- Backbone of a prosthetic hand: joins four finger units to the wrist platform.
- Datum: x from the platform's face to the fingertips, y to the thumb, z out of the back.
- Platform: M3 screws at y ±15, z 5.5; 2 mm dowels at y ±19.5, z 8.5.
- Knuckles at (x, y): (97, 33.5), turned 2° to the thumb; (102, 9); (101, −14.5); (95, −36). Each unit seats against z = 9, with M2 screws 15 and 26 mm and a 2 mm dowel 20.5 mm behind its knuckle. It is 14 mm wide and reaches 75 mm back.
- Circuit board above: M2 at (35, 9), (35, −13.8), (65, 20.5), (65, −25.3).
- Thumb shroud below: M2 at (9, 20.5), (28, 20.5), seat at z = 1.
- Cover screws pass at x 73.5 and 82.5, y 20.5 and −25.3.
- Cables rise near x = 14; two leads are tied below at x = 22.5.
- Load: 64 N across the fingers at x = 122. 120 a year.

The finger units leave two free lanes, so the stiffness goes there: a 2.5 mm plate over the units and two ribs, 4 mm wide and 8 mm deep, at y 20.5 and −25.3. They clear the units by at least 1.7 mm. The ribs also reach the shroud's seat and give depth for its threads.

At the first shroud screw, 64 N × 113 mm gives about 50 MPa. That is easy for 6061-T6 and leaves printed nylon no margin. At the platform the ribs turn inward into feet, 7 mm thick, which hold the M3 threads. The moment pulls about 650 N on each screw; dowels set the position.

A 12 by 32 mm window passes the cables, and two 3.2 mm holes take the tie. There is a second window further forward. The part is milled from both sides, with plate corners of 4.5 mm, and then anodised. Screws for the finger units are countersunk, so the board can lie above them.

The part in FreeCAD (millimetres):

```python
"""Chassis."""

import math

import FreeCAD as App
import Part
from FreeCAD import Vector

PRESS = 0.02  # here a clearance: the dowels are pressed into platform and finger units, and the chassis's holes are this much wider, to slide over them
LEAD_IN = 0.6  # a reamed hole is sunk this much wider at its mouth
COVER_SCREWS = [(x, y) for x in (73.5, 82.5) for y in (20.5, -25.3)]
WELL_SCREWS = (9, 28)
CHASSIS_Z, CHASSIS_T, RIB_Z, RIB_W, RIB_END, FOOT_L, FOOT_FROM = 9, 2.5, 1, 4, 68, 7, 10
RIB_Y = (20.5, -25.3)
CHASSIS_OUTLINE = [(0, -22), (22, -27.3), (50, -27.3), (56, -40), (85, -40), (91.5, -15), (91.5, 14), (87, 37), (58, 36), (52, 22.5), (0, 22.5)]
CORNER_R = 4.5
CHASSIS_WINDOWS = [((13.5, -1), (12, 32)), ((47, -2.4), (14, 32))]  # centre and size
CHASSIS_TIE, TIE_HOLE_D, TIE_HOLES_APART = (22.5, -2.75), 3.2, 8  # the leads of middle and ring finger are tied under the chassis, between their motors
FOOT_SCREWS, FOOT_DOWELS, FOOT_DOWEL_D = [(-15, 5.5), (15, 5.5)], [(-19.5, 8.5), (19.5, 8.5)], 2  # y, z
CONTROLLER_SCREWS = [(35, 9), (35, -13.8), *((65, y) for y in RIB_Y)]
FINGERS = {"index": (97, 33.5, 2), "middle": (102, 9, 0), "ring": (101, -14.5, 0), "little": (95, -36, 0)}  # x, y, splay
KNUCKLE_Z = 7.5
BLOCK_SCREWS, BLOCK_DOWEL_X, BLOCK_DOWEL_D = (-15, -26), -20.5, 2
PITCH = {1.6: 0.35, 2: 0.4, 2.5: 0.45, 3: 0.5, 4: 0.7, 5: 0.8, 6: 1, 12: 1.75}
FLAT_HEAD = {1.6: 3, 2: 4.48, 3: 6.72}
X = Vector(1, 0, 0)
Z = Vector(0, 0, 1)
DOWN = Vector(0, 0, -1)


def drilled(at, way, d, depth, sink=0):
    tools = [Part.makeCylinder(d / 2, depth, at, way)]
    if sink:
        tools.append(Part.makeCone(sink / 2, d / 4, sink / 2 - d / 4, at, way))
    return tools


def tapped(at, along, size, thread, through=False):
    tools = drilled(at, along, size, thread)
    if not through:
        pitch = PITCH[size]
        tools += drilled(at, along, round(size - pitch, 2), thread + 3 * pitch)
    return tools


def reamed(at, along, d, depth):
    return drilled(at, along, d, depth, sink=round(d + LEAD_IN, 1))


def drill(part, *holes):
    """Cuts the holes from the part."""
    for hole in holes:
        for tool in hole:
            part = part.cut(tool)
    return part


def prism(z, height, *corners):
    """Extrudes a polygon; a corner is x, y and, if it is rounded, its radius."""
    points = [Vector(corner[0], corner[1], z) for corner in corners]
    bends = []
    for i, corner in enumerate(corners):
        p = points[i]
        if len(corner) < 3:
            bends.append((p,))
            continue
        r = corner[2]
        back = (points[i - 1] - p).normalize()
        ahead = (points[(i + 1) % len(points)] - p).normalize()
        half = back.getAngle(ahead) / 2
        middle = (back + ahead).normalize()
        reach = r / math.tan(half)
        bends.append((p + back * reach, p + middle * (r / math.sin(half) - r), p + ahead * reach))
    edges = []
    for i, bend in enumerate(bends):
        if len(bend) == 3:
            edges.append(Part.Arc(*bend).toShape())
        edges.append(Part.makeLine(bend[-1], bends[(i + 1) % len(bends)][0]))
    return Part.Face(Part.Wire(edges)).extrude(Vector(0, 0, height))


CHASSIS_TOP = CHASSIS_Z + CHASSIS_T


def block_spot(finger, along):
    x, y, splay = finger
    knuckle = App.Placement(Vector(x, y, KNUCKLE_Z), App.Rotation(Z, splay))
    return knuckle.multVec(Vector(along, 0, CHASSIS_TOP - KNUCKLE_Z))


BLOCK_SCREW_SPOTS = [block_spot(f, x) for f in FINGERS.values() for x in BLOCK_SCREWS]
BLOCK_DOWEL_SPOTS = [block_spot(f, BLOCK_DOWEL_X) for f in FINGERS.values()]
CHASSIS_HOLES = [*(drilled(at, DOWN, 2.2, CHASSIS_T, sink=FLAT_HEAD[2]) for at in BLOCK_SCREW_SPOTS),
                 *(drilled(Vector(x, y, CHASSIS_TOP), DOWN, 2.4, CHASSIS_T) for x, y in COVER_SCREWS),
                 *(drilled(Vector(CHASSIS_TIE[0], CHASSIS_TIE[1] + s * TIE_HOLES_APART / 2, CHASSIS_TOP), DOWN, TIE_HOLE_D, CHASSIS_T) for s in (-1, 1)),
                 *(tapped(Vector(x, y, CHASSIS_TOP), DOWN, 2, 4 if y in RIB_Y else CHASSIS_T, through=y not in RIB_Y) for x, y in CONTROLLER_SCREWS)]
RIB_HOLES = [tapped(Vector(x, RIB_Y[0], RIB_Z), Z, 2, 5) for x in WELL_SCREWS]
LOCATING_HOLES = [reamed(at - Z * CHASSIS_T, Z, BLOCK_DOWEL_D + PRESS, CHASSIS_T) for at in BLOCK_DOWEL_SPOTS]
FOOT_DOWEL_HOLES = [reamed(Vector(0, y, z), X, FOOT_DOWEL_D + PRESS, FOOT_L - 1.5) for y, z in FOOT_DOWELS]
FOOT_HOLES = [tapped(Vector(0, y, z), X, 3, FOOT_L, through=True) for y, z in FOOT_SCREWS]


def chassis_plate():
    corners = [(x, y, CORNER_R) if x > 1 else (x, y) for x, y in CHASSIS_OUTLINE]
    return prism(CHASSIS_Z, CHASSIS_T, *corners)


def chassis_windows():
    windows = []
    for (x, y), (length, width) in CHASSIS_WINDOWS:
        corners = [(x + i * length / 2, y + j * width / 2, CORNER_R) for i, j in ((-1, -1), (1, -1), (1, 1), (-1, 1))]
        windows.append(prism(CHASSIS_Z, CHASSIS_T, *corners))
    return windows


def chassis_ribs():
    """Two ribs between the drives, each ending in a foot on the wrist platform."""
    (_, rear), (knee, _) = CHASSIS_OUTLINE[:2]
    (left_in, left_out), (right_out, right_in) = ((y - RIB_W / 2, y + RIB_W / 2) for y in RIB_Y)
    height = CHASSIS_Z - RIB_Z
    left = prism(RIB_Z, height, (0, left_out), (0, FOOT_FROM), (FOOT_L, FOOT_FROM), (FOOT_L, left_in, 3.2), (RIB_END, left_in), (RIB_END, left_out))
    right = prism(RIB_Z, height, (0, rear), (knee, right_out, CORNER_R), (RIB_END, right_out), (RIB_END, right_in), (knee, right_in), (FOOT_L, rear + RIB_W, 3.2), (FOOT_L, -FOOT_FROM), (0, -FOOT_FROM))
    return [left, right]


chassis = chassis_plate()
for window in chassis_windows():
    chassis = chassis.cut(window)
for rib in chassis_ribs():
    chassis = chassis.fuse(rib)
chassis = chassis.removeSplitter()
chassis = drill(chassis, *CHASSIS_HOLES, *RIB_HOLES, *LOCATING_HOLES, *FOOT_HOLES, *FOOT_DOWEL_HOLES)

result = chassis
Part.show(result)
```
